- Top platform of a rail cart; it carries computer, power units and 200 N of instruments.
- Datum: middle of the front edge; x back, y toward the crop, mm.
- Ten 20 mm posts below, M6: (35,±321), (98,±144), (258,±170), (547,±170), (722,±364).
- Frames above, M6: x 210, 335, 470, 590 at y 245, −285. Masts, M8: (287,275), (287,−315).
- Computer base, M4: x 229, 349 at y 180, −220. Its case's screw heads, 7.6 wide, at (292±45,±100) must not touch.
- Power board, M3: x 460, 540 at y −65, −12, 65. Converter, M4: x 422, 478 at y −241, −99.
- Switchgear, M4: (518,−228), (602,−228), (610,−202), (610,−98), (566,−107), (566,−3), (610,120), (610,210).
- Cable tray below, M3: x 287, 517 at y ±158.
- Cable bundles up to 28: (603,20), (630,−70), (470,99).
- Room: 900 × 900.
- Humid; handled often. Ten yearly.

Nearly all of this brief is hole positions, so a flat plate, laser-cut from 5052 aluminium, suits it best. Small threads are then drilled and tapped in a jig.

Between the middle posts the bay is 289 × 340 mm. Treated as a strip, 200 N in its middle gives 17 N·m, or 14 MPa in 5 mm plate, with about 0.8 mm of sag. At the rear edge the posts stand 728 mm apart and the bare plate would sag several millimetres, so heavy instruments belong further forward. Five millimetres also gives M3 and M4 screws enough thread without nuts below.

The front is 680 mm wide. The rear posts at ±364 mm would miss that, so the plate flares to 830 mm. Cable holes are 36 mm, for grommets with a 28 mm bore. Holes of 10.6 mm keep the computer's screw heads 1.5 mm from the metal. The outline and open holes are chamfered 0.4 mm on both faces for hands and cables, then the plate is powder-coated.

The model, in FreeCAD:

```python
"""Upper deck."""

import FreeCAD as App
import Part
from FreeCAD import Vector

DECK_L, DECK_W, FLARE_W, FLARE_X, DECK_T = 800, 680, 830, (535, 655), 5
FRONT_CLIP = 30
REAR_CLIP = 15
DECK_CORNER = 12
DECK_EDGE = 0.4  # broken on both faces, wherever a hand or a bare cable meets it
POSTS = [(35, 321), (98, 144), (258, 170), (547, 170), (722, 364)]
UPPER_SPARE_HOLES = {32: [(55, 164)], 6: [(100, 290)], 5: [(98, 171), (398, 330), (711, 299)],
                     4: [(165, 0), *[(x, 82) for x in (17, 30, 43, 68, 81, 94)]]}
GROMMET_HOLE = 36
BATTERY_WAY, DRIVE_WAY, SIGNAL_WAY = (603, 20), (630, -70), (470, 99)
BAR = 30
END_SCREW = 8
HOUSING_Y, HOUSING_W = -20, 560
FRONT_X = 178
SIDE_Y = {s: HOUSING_Y + s * (HOUSING_W - BAR) / 2 for s in (-1, 1)}
FRONT_BOLT_X, REAR_BOLT_X = (210, 335), (470, 590)
FLOOR_L = 158
FLOOR_X = FRONT_X + BAR + 2 + FLOOR_L / 2
FLOOR_HOLES = (120, 400)
CASE_X = 292
CASE_BOLT = (45, 100)
MAST_X = 287
BATTERY_X = 402
CABLE_TRAY_HOLES = (230, 316)
POWER_AT = (500, 0)
POWER_HOLES = (80, 130)
POWER_MIDDLE_Y = -12
CONVERTER_AT = (450, -170)
CONVERTER_HOLES = (56, 142)
FOOT_HOLE = 7
SWITCHGEAR = {"Contactor": ((560, -228), 90, (60, 70, 60)), "Fuse block": ((610, -150), 0, (56, 90, 34)),
              "Minus bar": ((566, -55), 0, (20, 90, 28)), "Safety relay": ((610, 165), 0, (45, 76, 111))}  # place, turn, size
CLEAR = {3: 3.4, 4: 4.5, 5: 5.5, 6: 6.6, 8: 9}
BUTTON_HEAD = {3: 5.7, 4: 7.6, 5: 9.5, 6: 10.5}
HEAD_ROOM = 3
Z = Vector(0, 0, 1)


def both(points):
    """The points and their mirror images across the cart's middle."""
    return list(dict.fromkeys((x, s * y) for x, y in points for s in (-1, 1)))


def corners(dx, dy, x=0, y=0):
    return [(x + i * dx / 2, y + j * dy / 2) for i in (-1, 1) for j in (-1, 1)]


def holes(points, d):
    """Cylinders that cut round holes through the deck."""
    return [Part.makeCylinder(d / 2, DECK_T + 2, Vector(x, y, -1)) for x, y in points]


FRAME_BOLTS = [(x, y) for x in FRONT_BOLT_X + REAR_BOLT_X for y in SIDE_Y.values()]
MAST_Y = {s: SIDE_Y[s] + s * BAR for s in (-1, 1)}
MAST_FEET = [(MAST_X, y) for y in MAST_Y.values()]
UPPER_WAYS = [BATTERY_WAY, DRIVE_WAY, SIGNAL_WAY]
FLOOR_SCREWS = corners(*FLOOR_HOLES, FLOOR_X, HOUSING_Y)
CASE_BOLTS = corners(2 * CASE_BOLT[0], 2 * CASE_BOLT[1])
POWER_POSTS = corners(*POWER_HOLES) + [(s * POWER_HOLES[0] / 2, POWER_MIDDLE_Y) for s in (-1, 1)]
POWER_SPACERS = [(POWER_AT[0] + x, POWER_AT[1] + y) for x, y in POWER_POSTS]
CONVERTER_BOLTS = corners(*CONVERTER_HOLES, *CONVERTER_AT)
GEAR_PLACE = {piece: App.Placement(Vector(*at, 0), App.Rotation(Z, turn)) for piece, (at, turn, _) in SWITCHGEAR.items()}
GEAR_BOLTS = [tuple(GEAR_PLACE[piece].multVec(Vector(0, s * (size[1] / 2 + FOOT_HOLE), 0)))[:2]
              for piece, (_, _, size) in SWITCHGEAR.items() for s in (-1, 1)]
TRAY_SPACERS = corners(*CABLE_TRAY_HOLES, BATTERY_X)


def deck_outline():
    """Clipped at the corners and flared at the rear."""
    side, flare = DECK_W / 2, FLARE_W / 2
    half = [(0, side - FRONT_CLIP), (FRONT_CLIP, side), (FLARE_X[0], side), (FLARE_X[1], flare),
            (DECK_L - REAR_CLIP, flare), (DECK_L, flare - REAR_CLIP)]
    points = [Vector(x, -y, 0) for x, y in half] + [Vector(x, y, 0) for x, y in reversed(half)]
    plate = Part.Face(Part.makePolygon(points + points[:1])).extrude(Z * DECK_T)
    upright = [edge for edge in plate.Edges if edge.BoundBox.ZLength > DECK_T / 2]
    return plate.makeFillet(DECK_CORNER, upright)


UPPER_THREADS = {3: POWER_SPACERS + TRAY_SPACERS, 4: CONVERTER_BOLTS + GEAR_BOLTS + FLOOR_SCREWS}

# The outline, and the holes that no screw head or grommet covers, have broken edges
openings = []
for d, points in UPPER_SPARE_HOLES.items():
    openings += holes(both(points), d)
deck = deck_outline().cut(openings)
deck = deck.makeChamfer(DECK_EDGE, [edge for edge in deck.Edges if edge.BoundBox.ZLength < DECK_T / 2])

# The covered and threaded holes stay sharp
covered = holes(both(POSTS) + FRAME_BOLTS, CLEAR[6])
covered += holes(MAST_FEET, CLEAR[END_SCREW])
covered += holes(UPPER_WAYS, GROMMET_HOLE)
covered += holes([(CASE_X + x, y) for x, y in CASE_BOLTS], BUTTON_HEAD[4] + HEAD_ROOM)
for size, points in UPPER_THREADS.items():
    covered += holes(points, size)
deck = deck.cut(covered)

result = deck
Part.show(result)
```
